Lower housing of a mains flask heater, 6,000 a year. Heights are from the bench; angles run anticlockwise from the front, seen from above.

- Top edge at 86 mm carries a lid whose turned-down rim has 100.3 mm inside radius.
- M3 screws enter radially at 60, 180 and 300°, 81.5 mm up.
- A removable bottom disc, 94.5 mm radius, has its upper face at 21 mm. M3 screws hold it from below on 85 mm radius at 40, 160 and 280°. Hands must reach the wiring once it is off.
- Front, 47 mm up: control with 9.5 mm bush and a 2.4 mm tab 11.3 mm above.
- ±28.5°, 47.5 mm up: lamps, 10 mm barrels.
- 180°, 44 mm up: inlet body 27.1 × 19.6 mm, M3 screws 40 mm apart. A moulded saddle fits its flat flange to the round wall.
- 133 and 145°, 48 mm up: 6 mm bolts.
- Protective earth: two M4 weld studs on the floor, 80 mm out along the 160° line and 20 mm to either side of it. A toothed washer, 15 mm outside, earths the control on the wall's inner face.
- Four M3 weld studs on the wall's inner face: at 0°, 31 and 63 mm up, for the control board; at 212 and 270°, 45 mm up, for the clips of the fuse holder and the mains wires.

It carries 35 N down to the three lower screw points and is wiped with ethanol.

A round cup with a straight wall suits a press at this volume: 0.8 mm DC01, blanked, drawn, restruck, trimmed, pierced, fitted with its weld nuts and studs, and powder coated. The outside radius is 100 mm, which leaves the lid's rim 0.3 mm.

The floor is raised to 21 mm inside a folded rim 4 mm wide that reaches down to 17 mm. The rim stiffens the edge and hides the bottom disc.

I cut a three-cornered opening in the floor. It runs out to 90 mm between the screw points for hands, but stays at 68 mm beside them, which leaves 28 mm of land. Each point carries 35 / 3 = 12 N, 11 mm in from the rim. Over a 20 mm width that bends the sheet to about 60 MPa, well below yield.

The three upper and three lower M3 points get 4.5 mm holes for the pilots of weld nuts, since 0.8 mm sheet holds no useful thread. The control gets a 10 mm hole and a 3 mm one for its tab, so its body cannot turn.

Powder would insulate the earth and clog the threads. The studs need no holes. Before coating, their threads and the flanges of the two M4 ones are masked, the weld nuts' threads are plugged, and a 16 mm circle is masked round the control's hole on the inside, where the toothed washer must bite on bare steel.

CAD program (FreeCAD, mm):

```python
"""Base."""

import FreeCAD as App
import Part
from FreeCAD import Vector
from math import sqrt

SHEET = 0.8
TIGHT = 2 * SHEET  # inside radius of the tight drawn corners
BASE_R, BASE_Z = 100, 17
WALL_R = BASE_R - SHEET
BASE_TOP = 86  # its trimmed edge, under the lid
RIM_W, RIM_ROUND = 4, 1.9  # folded rim round the bottom plate
LEDGE_Z = 21  # underside of the ledge that the bottom plate is screwed to
LAND_R, OPENING_R = 68, 90  # three-cornered opening in that ledge
ROD_HOLES, ROD_HOLE_D, ROD_HOLE_Z = (133, 145), 6.5, 48  # for a rod holder
SEAM_ANGLES = (-60, 60, 180)
SEAM_Z = 81.5
CLEAR_D = 3.4
WELD_NUT_HOLE = 4.5
FOOT_TURN, FOOT_R = 40, 85
LAMP_ANGLE, LAMP_Z = 28.5, 47.5
LAMP_THREAD = 10
KNOB_Z = 47
POT_BUSH = 9.5
POT_TAB = 11.5
TOOTHED_D = 15
TOOTHED_T = 0.6
POT_R = sqrt(WALL_R**2 - (TOOTHED_D / 2) ** 2) - TOOTHED_T  # its face
INLET_ANGLE, INLET_Z = 180, 44
INLET_SCREWS = 40
INLET_CUT = (27.5, 20)
INLET_CUT_R = 2
SADDLE_T = 1
INLET_SAG = BASE_R + SADDLE_T - sqrt(BASE_R**2 - (INLET_SCREWS / 2) ** 2)  # from its ears to the wall


def shift(x, y, z=0):
    return App.Placement(Vector(x, y, z), App.Rotation())


def turn(angle):
    return App.Placement(Vector(0, 0, 0), App.Rotation(Vector(0, 0, 1), angle))


def on_wall(angle, z, r=BASE_R):
    """A place on the round wall: its z points outward and its y up."""
    return turn(angle) * App.Placement(Vector(0, -r, z), App.Rotation(Vector(1, 0, 0), 90))


BASE_LINE = [(0, LEDGE_Z), (BASE_R - RIM_W, LEDGE_Z, TIGHT), (BASE_R - RIM_W, BASE_Z, RIM_ROUND),
             (BASE_R, BASE_Z, RIM_ROUND), (BASE_R, BASE_TOP)]
INSIDE_LINE = [(0, LEDGE_Z + SHEET), (BASE_R - RIM_W + SHEET, LEDGE_Z + SHEET, TIGHT + SHEET),
               (BASE_R - RIM_W + SHEET, BASE_Z + SHEET, RIM_ROUND - SHEET),
               (WALL_R, BASE_Z + SHEET, RIM_ROUND - SHEET), (WALL_R, BASE_TOP)]
FOOT_PLACES = [turn(FOOT_TURN + k * 120) * shift(0, -FOOT_R) for k in range(3)]
POT_PLACE = on_wall(0, KNOB_Z, POT_R)
INLET_PLACE = on_wall(INLET_ANGLE, INLET_Z, BASE_R + SADDLE_T)
EARS = [shift(x, 0) for x in (-INLET_SCREWS / 2, INLET_SCREWS / 2)]
LAMP_HOLES = [(a, LAMP_Z, LAMP_THREAD + 0.4) for a in (-LAMP_ANGLE, LAMP_ANGLE)]
BASE_HOLES = [*[(on_wall(a, z), d) for a, z, d in LAMP_HOLES],
              (POT_PLACE, POT_BUSH + 0.5), (POT_PLACE * shift(0, POT_TAB), 3),
              *[(on_wall(a, ROD_HOLE_Z), ROD_HOLE_D) for a in ROD_HOLES],
              *[(on_wall(a, SEAM_Z), WELD_NUT_HOLE) for a in SEAM_ANGLES],
              *[(INLET_PLACE * ear * shift(0, 0, -INLET_SAG), CLEAR_D) for ear in EARS],
              *[(place * shift(0, 0, LEDGE_Z), WELD_NUT_HOLE) for place in FOOT_PLACES]]
OPENING = [place.multVec(Vector(0, FOOT_R + 2 * LAND_R, LEDGE_Z - 2)) for place in FOOT_PLACES]
OPENING_ROUND = 2 * LAND_R - OPENING_R


def pressing(corners):
    """A round shell of sheet, from the corners of its section."""
    # the corners are square; a third number is the radius of a rounded one
    points = [Vector(c[0], 0, c[1]) for c in corners]
    edges = []
    last = points[0]
    for before, point, after, corner in zip(points, points[1:], points[2:] + points[:1], corners[1:]):
        if len(corner) == 3:
            r = corner[2]
            u = (before - point).normalize()
            v = (after - point).normalize()
            start, end = point + u * r, point + v * r
            middle = point + (u + v) * (r * (1 - sqrt(0.5)))
            edges.append(Part.LineSegment(last, start).toShape())
            edges.append(Part.Arc(start, middle, end).toShape())
            last = end
        else:
            edges.append(Part.LineSegment(last, point).toShape())
            last = point
    edges.append(Part.LineSegment(last, points[0]).toShape())
    section = Part.Face(Part.Wire(edges))
    return section.revolve(Vector(0, 0, 0), Vector(0, 0, 1), 360)


def round_upright(shape, radius):
    """Round the edges of a prism that run along z."""
    return shape.makeFillet(radius, [e for e in shape.Edges if e.BoundBox.ZLength > 1])


base = pressing(BASE_LINE + INSIDE_LINE[::-1])

opening = Part.Face(Part.makePolygon(OPENING + OPENING[:1])).extrude(Vector(0, 0, 4))
base = base.cut(round_upright(opening, OPENING_ROUND))

inlet = Part.makeBox(INLET_CUT[0], INLET_CUT[1], 5, Vector(-INLET_CUT[0] / 2, -INLET_CUT[1] / 2, -5))
base = base.cut(round_upright(inlet, INLET_CUT_R).transformed(INLET_PLACE.toMatrix()))

for place, d in BASE_HOLES:
    hole = Part.makeCylinder(d / 2, 8, Vector(0, 0, -4))
    base = base.cut(hole.transformed(place.toMatrix()))

result = base
Part.show(result)
```
